A telescopic shaft turns the gripper of a picking robot. Its lower half is a carbon tube, 20 mm outside and 17 mm inside, and below that comes a universal joint. You design the piece between them.

Take the centre of the joint's cross as datum. The joint's fork has a 10 mm bore that runs from 23 to 40 mm from the datum, with a 4 mm cross pin at 32 mm. The tube comes from the far side, in line with the fork.

The torque reverses at every pick, up to 60 times a minute, and peaks at 7.8 Nm. There is hardly any axial load. The piece swings with the shaft over open goods, so it should be slim and must not shed anything. One goes into each robot, 100 a year.

The pin hole decides the material. At 7.8 Nm a 4 mm pin presses the edge of a 10 mm stub with 6 x 7,800 / (4 x 10²) = 117 MPa, and it reverses at every pick. C45 has more reserve than aluminium against the hole working loose, and the piece is small enough for its weight not to matter much.

It is turned from both ends. The stub is 9.96 mm across and 16 mm long, and ends 1 mm short of the bore's bottom. From there a cone leads to a 28 mm body, 42 mm long in all.

The tube is glued into a seat 20.2 mm wide and 34 mm deep, which leaves a glue line of 0.1 mm. Its area is π x 20 x 34 = 2,140 mm², so the torque shears the glue with only 0.4 MPa. The pin hole is drilled across in a jig, and the steel is blackened.

CAD program (CadQuery, mm):

```python
"""Tube end."""

import cadquery as cq

LEAD = 0.5  # lead-in chamfer
BOND = 0.2
FORK_L, FORK_BORE, FORK_SEAT, FORK_PIN_AT, FORK_PIN = 40, 10, 23, 32, 4
SLEEVE_D = 30
CENTRE_TUBE = 20
TUBE_END_L = 42
TUBE_END_SEAT = 34

STUB_R = FORK_BORE / 2 - 0.02
TUBE_END_OUTSIDE = [(STUB_R - LEAD, FORK_SEAT + 1), (STUB_R, FORK_SEAT + 1 + LEAD), (STUB_R, FORK_L), (9, FORK_L), (SLEEVE_D / 2 - 1, FORK_L + 10),
                    (SLEEVE_D / 2 - 1, FORK_L + TUBE_END_L - 1), (SLEEVE_D / 2 - 2, FORK_L + TUBE_END_L)]
TUBE_END_INSIDE = [((CENTRE_TUBE + BOND) / 2 + LEAD, FORK_L + TUBE_END_L), ((CENTRE_TUBE + BOND) / 2, FORK_L + TUBE_END_L - LEAD),
                   ((CENTRE_TUBE + BOND) / 2, FORK_L + TUBE_END_L - TUBE_END_SEAT)]

pin_hole = cq.Workplane("YZ", origin=(-6, 0, FORK_PIN_AT)).circle(FORK_PIN / 2).extrude(12)

end = (
    cq.Workplane("XZ")
    .polyline([(0, FORK_SEAT + 1), *TUBE_END_OUTSIDE, *TUBE_END_INSIDE, (0, TUBE_END_INSIDE[-1][1])])
    .close()
    .revolve(360, (0, 0, 0), (0, 1, 0))
    .cut(pin_hole)
)

result = end
```
